- A fixed stub on which one side of a tilting camera head turns. It also holds still the gear wheel that the head's motor climbs round.
- Datum: the head's middle plane, x outward along the tilt axis.
- Bearing: 25 × 37 × 7 mm, from x = 37 to 44, inner ring 28.8 mm outside. The stub must stop it from moving outward.
- Wheel: a 25 mm recess, 2 mm deep, whose floor is at x = 31. Three M3 screws on a 19 mm circle come from inside.
- Yoke arm, in nylon: a 30.2 mm hole from x = 45.5 to its outer face at 54, with three holes for 2.9 mm tapping screws on a 40 mm circle. The stub goes in from outside.
- A cover leaves 10 mm beyond that face.
- Loads: 30 N across, and 0.95 N m of gear torque.
- Sheltered; 60 a year.

Every fit here is round and on one axis, and the stub enters from one side, so its diameters must grow outward. I turn it from 6061-T6 bar, which is ample for 30 N, and drill it in a jig.

The inner 13 mm measure 24.98 mm across. They slide through the bearing, and their end centres the wheel. At x = 44 a 28 mm shoulder stops the bearing's inner ring without touching its seal. A short cone leads to the 30 mm pilot, which fills the arm's hole. Nylon dislikes point loads, so the pilot carries the head, and the screws only clamp and hold the gear's torque. Outside, a 48 × 3 mm flange takes them.

The bore is 13 mm. It leaves a 6 mm wall, and the 19 mm circle puts the three M3 threads in its middle. They are 8 mm deep. The gear's 0.95 N m is only 33 N at each of them.

CAD program (build123d, mm):

```python
"""Gear axle. The tilt axis, x in the brief, is z here; z = 0 is the head's middle plane, and +z points outward."""

from math import cos, radians, sin
from typing import NamedTuple
from build123d import *

FIT = 0.02
B6805 = (25, 28.8, 37, 7)
YOKE_SEAM_X = 54
HEAD_W = 88
FINE_FACE = 6
FINE_PCD = 19
FINE_BORE = 13
AXLE_PCD = 40
TILT_WHEEL_X = 26.5
PITCH = {3: 0.5, 4: 0.7, 5: 0.8, 6: 1, 8: 1.25, 10: 1.5, 12: 1.5, 16: 1.5}
Z = Vector(0, 0, 1)
CUT = Mode.SUBTRACT
ON_BASE = (Align.CENTER, Align.CENTER, Align.MIN)


class Drilled(NamedTuple):
    """A machined hole. kind: "plain", "tap", "ream" or "flat" (a counterbore); a blind tapped hole is drilled three pitches deeper than its thread."""
    at: tuple
    along: Vector
    d: float
    depth: float
    kind: str = "plain"
    blind: bool = False


def polar(r, angle):
    return r * cos(radians(angle)), r * sin(radians(angle))


def ring_of(pcd, count, start=0):
    return [polar(pcd / 2, start + 360 * k / count) for k in range(count)]


def outline(points, plane=Plane.XY):
    """A sketch through (u, v) or (u, v, corner radius)."""
    with BuildSketch(plane) as sketch:
        with BuildLine():
            Polyline(*(p[:2] for p in points), close=True)
        make_face()
        for u, v, r in (p for p in points if len(p) == 3):
            fillet(sketch.vertices().sort_by_distance((u, v, 0))[0], r)
    return sketch.sketch


def spin(profile, mode=Mode.ADD):
    """Revolves (r, z) points about z."""
    revolve(outline(profile, Plane.XZ), Axis.Z, mode=mode)


def rod(at, along, d, length, mode=Mode.ADD):
    with Locations(Plane(origin=at, z_dir=along)):
        Cylinder(d / 2, length, align=ON_BASE, mode=mode)


def drill(holes):
    for h in holes:
        rod(h.at, h.along, h.d, h.depth, CUT)
        if h.blind and h.kind == "tap":
            rod(h.at, h.along, h.d - PITCH[h.d], h.depth + 3 * PITCH[h.d], CUT)


FINE_RECESS = 2
TILT_AXLE_PILOT, TILT_AXLE_FLANGE = 30, (48, 3)
TILT_AXLE_SCREWS = ring_of(AXLE_PCD, 3, 90)


def tilt_axle_holes(geared):
    flange = [Drilled((x, y, YOKE_SEAM_X + TILT_AXLE_FLANGE[1]), -Z, 3.2, TILT_AXLE_FLANGE[1]) for x, y in TILT_AXLE_SCREWS]
    return flange + [Drilled((x, y, TILT_WHEEL_X + FINE_FACE + 0.5 - FINE_RECESS), Z, 3, 8, "tap", True) for x, y in ring_of(FINE_PCD, 3, 90) if geared]


geared = True

r, pilot, (flange, t), shoulder = (B6805[0] - FIT) / 2, TILT_AXLE_PILOT / 2, TILT_AXLE_FLANGE, HEAD_W / 2
end = TILT_WHEEL_X + FINE_FACE + 0.5 - FINE_RECESS if geared else shoulder - B6805[3] - 1
with BuildPart() as part:
    spin([(FINE_BORE / 2, end), (r - 0.4, end), (r, end + 0.4), (r, shoulder), (14, shoulder), (pilot, shoulder + 1.5), (pilot, YOKE_SEAM_X), (flange / 2, YOKE_SEAM_X), (flange / 2, YOKE_SEAM_X + t),
          (FINE_BORE / 2 + 1, YOKE_SEAM_X + t), (FINE_BORE / 2, YOKE_SEAM_X + t - 1)])
    drill(tilt_axle_holes(geared))

result = part.part
```
